The spindle is the moving rod of a vacuum actuator: it turns, screws itself forward by 25 mm, and pushes 30 N, or 100 N in a jam. All positions are at home, from the front face of the housing.

- Its fixed nut is M6 x 0.25, from 7.5 mm ahead to 4.5 mm behind, with a 6 mm plain guide from 14 to 7.5 mm ahead.
- The end stops allow 1 mm beyond each end of travel.
- A bought 4.5 mm ball touches the load 19.5 mm ahead.
- A 2.5 mm drive pin crosses the axis 39 mm behind. It turns the spindle with up to 53 mNm and must not work loose.
- The rear runs in a sleeve with a 6.4 mm bore, closed at 45 mm. A key can reach in there along the axis.

Grease is sparing. Plan for 200 a year.

At the front stop the rod is 26 mm further out, and the nut must still be full. That takes thread back to 30.5 mm behind the face. It runs to 33.45 mm and is 48.75 mm long. It is turned on a centre from 420 bar of 30 HRC. Nothing is hardened afterwards, so the pitch stays as cut. The crests are 5.98 mm for 0.02 mm of play in the guide.

The ball lies in the cone of a drilled seat, 4.55 mm across, and the cone takes the thrust. The rim round it is only 0.225 mm thick, so the ball is bedded in epoxy and not pressed. It stands 2 mm out of the nose.

Behind the thread the tail is 5.5 mm, below the thread's root. The pin's cross hole is reamed through it. An M3 hole from the end takes a set screw that locks the pin. The rod ends at 43.25 mm and still clears the sleeve's floor at the rear stop.

CAD program (FreeCAD, mm):

```python
"""Spindle. The axis lies along y, which runs rearward from the nose face; at home that is 17.5 mm ahead of the housing's front face."""

import math

import FreeCAD as App
import Part
from FreeCAD import Vector

TRAVEL, OVERTRAVEL = 25, 1
EDGE = 0.3  # edge break and lead-in
COARSE = {1.6: 0.35, 2: 0.4, 3: 0.5}  # ISO 261 pitches
M3 = 3
DRILL_POINT = 118
SET_SCREW_L = 3
TAP_DRILL_DEPTH = 6
SEAT_L = 6
SHANK_L = 15
FLANGE_T = 1
SHANK_END = SEAT_L + FLANGE_T
DOG_H = 0.3
DOG_BITE = 0.15
STOP_GAP = 2 * DOG_H - DOG_BITE
DISC_Y = SHANK_END + STOP_GAP + OVERTRAVEL + TRAVEL
PIN_D = 2.5
PIN_Y = 39
SPINDLE_D = 6
GUIDE_PLAY = 0.02
CREST_D = SPINDLE_D - GUIDE_PLAY
TIP_OUT, BALL_D, BALL_OUT = 4.5, 4.5, 2
NOSE_D, NOSE_L = 5, 2.2
NOSE_Y = -SHANK_L - TIP_OUT + BALL_OUT
BALL_SEAT_D = 4.55  # the ball centres itself in the drill's cone, which takes the thrust, and is bedded in epoxy
BALL_AT = BALL_D / 2 - BALL_OUT
BALL_APEX = BALL_AT + BALL_D / 2 / math.sin(math.radians(DRILL_POINT / 2))
BALL_SEAT_L = BALL_APEX - BALL_SEAT_D / 2 / math.tan(math.radians(DRILL_POINT / 2))
TAIL_D = 5.5  # below the root of the thread
SHOULDER_AT, PIN_AT = DISC_Y - NOSE_Y, PIN_Y - NOSE_Y
SPINDLE_L = PIN_AT + PIN_D / 2 + SET_SCREW_L


def half_section(*points):
    """The half section (radius, y) of a round piece."""
    corners = [Vector(x, y, 0) for x, y in points]
    return Part.Face(Part.makePolygon(corners + corners[:1]))


r, tail, seat = CREST_D / 2, TAIL_D / 2, BALL_SEAT_D / 2
Y_AXIS, DOWN = Vector(0, 1, 0), Vector(0, 0, -1)

# Seat of the ball, nose, thread and tail
spindle = half_section((0, BALL_APEX), (seat, BALL_SEAT_L), (seat, 0), (NOSE_D / 2, 0), (r, NOSE_L), (r, SHOULDER_AT - EDGE),
                       (tail, SHOULDER_AT), (tail, SPINDLE_L - EDGE), (tail - EDGE, SPINDLE_L), (0, SPINDLE_L)
                       ).revolve(Vector(0, 0, 0), Y_AXIS, 360)

# Holes for the drive pin and its set screw
pin_top = Vector(0, PIN_AT, tail + EDGE)
pin_hole = Part.makeCylinder(PIN_D / 2, 2 * TAIL_D, pin_top, DOWN)
countersink = Part.makeCone(PIN_D / 2 + 2 * EDGE, PIN_D / 2, 2 * EDGE, pin_top, DOWN)
spindle = spindle.cut(pin_hole.fuse(countersink))
spindle = spindle.cut(Part.makeCylinder(M3 / 2, SPINDLE_L - PIN_AT, Vector(0, PIN_AT, 0), Y_AXIS))
spindle = spindle.cut(Part.makeCylinder((M3 - COARSE[M3]) / 2, TAP_DRILL_DEPTH,
                                        Vector(0, SPINDLE_L - TAP_DRILL_DEPTH, 0), Y_AXIS))

result = spindle
Part.show(result)
```
